This case hangs under the rear cross member of a tracked vehicle and keeps its battery dry. Datum: the cross member's centreline and top face; x rearward, z up.

- The cross member is a tube 63.5 mm wide and 31.75 mm deep that runs right through the case. A flat roof lies on top at z = 0.
- A door frame closes the rear at x = 68.4.
- Inside goes a 6.5 kg pack, 180 long, 260 wide and 75 high, on a tray that reaches forward to x = -160.6. The tray runs on two rails on the floor, with outer faces 275.7 apart. Leads run along both side walls.
- A 16 mm charging socket goes through the front, 12 mm right of the middle at z = -26.5.

The ground is at z = -222.5; keep 70 mm clear. Plates stand 507 mm apart on either side. Water and stones come from below. 200 a year.

Water from below decides the form: the floor has no hole and no seam across it. Floor, front and both sides are one blank of 2.66 mm S235, laser-cut and folded up. The sides are folded first, then the front, and the corners are welded shut.

The case is 326 mm wide, which leaves about 30 mm on each side of the pack for leads and their clips. The front wall's inner face is 3 mm ahead of the tray. The floor's underside is 124.5 mm below the datum, 98 mm off the ground.

Each side has a notch, 64.5 mm wide, open at the top, so the case lifts up round the cross member. Half a millimetre a side takes the tube at its largest size. The case is then welded to it.

The only hole is 16.6 mm across, for the charging socket, high in the front wall.

The part in CadQuery (millimetres):

```python
"""Battery case. Floor, front and sides in one blank, with no hole in the floor. Corners and reliefs are welded shut; the welds aren't drawn.

The origin is on the floor's underside, 46.25 mm ahead of the cross member's centreline and 124.55 mm below its top face; X runs rearward, Z up.
"""

import cadquery as cq

LEFT, RIGHT = SIDES = (-1, 1)
CARCASS_IN = 10
CARCASS_OUT = 7
LUG_H = 15
TRACK_T = CARCASS_IN + CARCASS_OUT + LUG_H
PLATE_THIN = 2.66
BEAM = 50.8
BEAM_REAR = 338
ROLLER_D = 120
ROLLER_Z = TRACK_T + ROLLER_D / 2
CHEEK_DROP = 48
BEAM_BOTTOM = ROLLER_Z + CHEEK_DROP
BEAM_TOP = BEAM_BOTTOM + BEAM
REAR_W, REAR_H = 63.5, 31.75
REAR_X = BEAM_REAR - REAR_W / 2
SLIP = 0.3  # round a boss or fitting in a laser-cut opening
REAR_SLIP_W = 1
CASE_FRONT, CASE_L, BATTERY_CASE_W, CASE_BOTTOM = 140, 240, 326, 98
DECK_Z = BEAM_TOP + REAR_H
BATTERY_CASE_H = DECK_Z - CASE_BOTTOM
CASE_X = CASE_FRONT + CASE_L / 2
FRAME_X = CASE_FRONT + CASE_L - 2 * PLATE_THIN  # the case's rear edge
CHARGE_Y, CHARGE_Z, FITTING_D = 12, 196, 16
SEAM = 0.1  # between the walls of a folded corner


def channel(width, height, t, plane, legs=SIDES):
    """The section of a sheet that is folded up at one or both edges, with an inside radius of one thickness."""
    w = width / 2
    section = (
        cq.Workplane(plane)
        .moveTo(-w + t, height)
        .lineTo(-w, height)
        .lineTo(-w, 2 * t)
        .tangentArcPoint((-w + 2 * t, 0), relative=False)
        .lineTo(w - 2 * t, 0)
    )
    if RIGHT in legs:
        section = (
            section.tangentArcPoint((w, 2 * t), relative=False)
            .lineTo(w, height)
            .lineTo(w - t, height)
            .lineTo(w - t, 2 * t)
            .tangentArcPoint((w - 2 * t, t), relative=False)
        )
    else:
        section = section.lineTo(w - 2 * t, t)
    return section.lineTo(-w + 2 * t, t).tangentArcPoint((-w + t, 2 * t), relative=False).close()


t, w, h = PLATE_THIN, BATTERY_CASE_W, BATTERY_CASE_H
rear = FRAME_X - CASE_X
side_l = FRAME_X - CASE_FRONT - t - SEAM

case = channel(CASE_L, h, t, "XZ", legs=(LEFT,)).extrude(w / 2 - 2 * t, both=True)
case = case.union(channel(w, h, t, "YZ").extrude(rear, both=True))

walls = cq.Workplane("XY").workplane(offset=3 * t)
front = walls.center((t - CASE_L) / 2, 0).rect(t, w - 2 * (t + SEAM)).extrude(h - 3 * t)
sides = (
    walls.pushPoints([(rear - side_l / 2, side * (w - t) / 2) for side in SIDES])
    .rect(side_l, t)
    .extrude(h - 3 * t)
)
case = case.union(front).union(sides)

cross_member = (
    cq.Workplane("XY", origin=(REAR_X - CASE_X, 0, h - REAR_H))
    .box(REAR_W + REAR_SLIP_W, 2 * w, h, centered=(True, True, False))
)
charge_hole = (
    cq.Workplane("YZ", origin=(-CASE_L / 2, CHARGE_Y, CHARGE_Z - CASE_BOTTOM))
    .circle(FITTING_D / 2 + SLIP)
    .extrude(2 * t, both=True)
)

result = case.cut(cross_member).cut(charge_hole)
```
